Two gripper jaws slide in opposite directions and must stay in step. This part joins them, turning about a vertical axis between them.

Datum: the hinge axis and the top face of its bearing.
- Bearing: 6 × 15 × 5 mm with C3 clearance, its outer ring held by this part.
- Two hardened 5 mm pins, one on each jaw, at y +12.5 and −12.5. Each travels ±6 mm along X, always opposite to the other. They hang from above and end 4.4 mm below the datum, with a 0.5 mm chamfer.
- Room: a round pocket 36 mm across, its floor 5.2 mm below the datum; the jaws slide at least 0.1 mm above the datum.
- Worst load, one jaw blocked: 156 N from each pin, 313 N on the bearing.
- Greased, indoors, full shifts. 600 a year.

The pins run in straight lines while this part turns, so their distance from the hinge grows from 12.5 to 13.9 mm. Open forks 5.04 mm wide let them slide. The round ends, 35 mm across, still reach 1.1 mm beyond a pin at full travel and clear the pocket by 0.5 mm. Between the fork's root and the bearing there is 2.2 mm of steel.

A round pin on a flat fork face touches along a line. With 156 N over 3.4 mm that reaches about 800 MPa, so I choose 42CrMo4, hardened to 52 HRC. The outline is laser cut from plate, and bore and forks are machined while soft. After hardening, the faces, bore and forks are ground to size, which removes the distortion.

At 4.5 mm thick it sits 0.25 mm inside each face of the bearing, so it rubs on neither the pocket nor the jaws. Flats make it 21 mm wide, which leaves 8 mm beside each fork.

The model, in FreeCAD:

```python
"""Link. A disc with two flats and a fork at each end of Y.

The origin is on the hinge axis at the underside, 4.75 mm below the datum.
"""

import FreeCAD as App
import Part
from FreeCAD import Vector

EDGE = 0.3  # chamfer of the top face's edges
BEARING_D = 15
LINK_D, LINK_WIDTH, LINK_THICK, LINK_ARM = 35, 21, 4.5, 12.5
PIN_D = 5
BEARING_PRESS = 0.015  # the middle of an N6 seat; tighter would take up the bearing's play
FORK_WIDTH, FORK_ROOT = PIN_D + 0.04, LINK_ARM - 0.3

link = Part.makeCylinder(LINK_D / 2, LINK_THICK)
link = link.common(
    Part.makeBox(LINK_WIDTH, LINK_D + 1, LINK_THICK, Vector(-LINK_WIDTH / 2, -(LINK_D + 1) / 2, 0))
)

r = FORK_WIDTH / 2
root_left, root_right = Vector(-r, FORK_ROOT, 0), Vector(r, FORK_ROOT, 0)
end_left, end_right = Vector(-r, FORK_ROOT + LINK_ARM, 0), Vector(r, FORK_ROOT + LINK_ARM, 0)
profile = Part.Wire([
    Part.Arc(root_left, Vector(0, FORK_ROOT - r, 0), root_right).toShape(),
    Part.makeLine(root_right, end_right),
    Part.makeLine(end_right, end_left),
    Part.makeLine(end_left, root_left),
])
fork = Part.Face(profile).extrude(Vector(0, 0, LINK_THICK))
bearing = Part.makeCylinder((BEARING_D - BEARING_PRESS) / 2, LINK_THICK)
link = link.cut([fork, fork.rotated(Vector(0, 0, 0), Vector(0, 0, 1), 180), bearing])

top_edges = [e for e in link.Edges if e.CenterOfMass.z > LINK_THICK - 0.01]
link = link.makeChamfer(EDGE, top_edges)

result = link
Part.show(result)
```
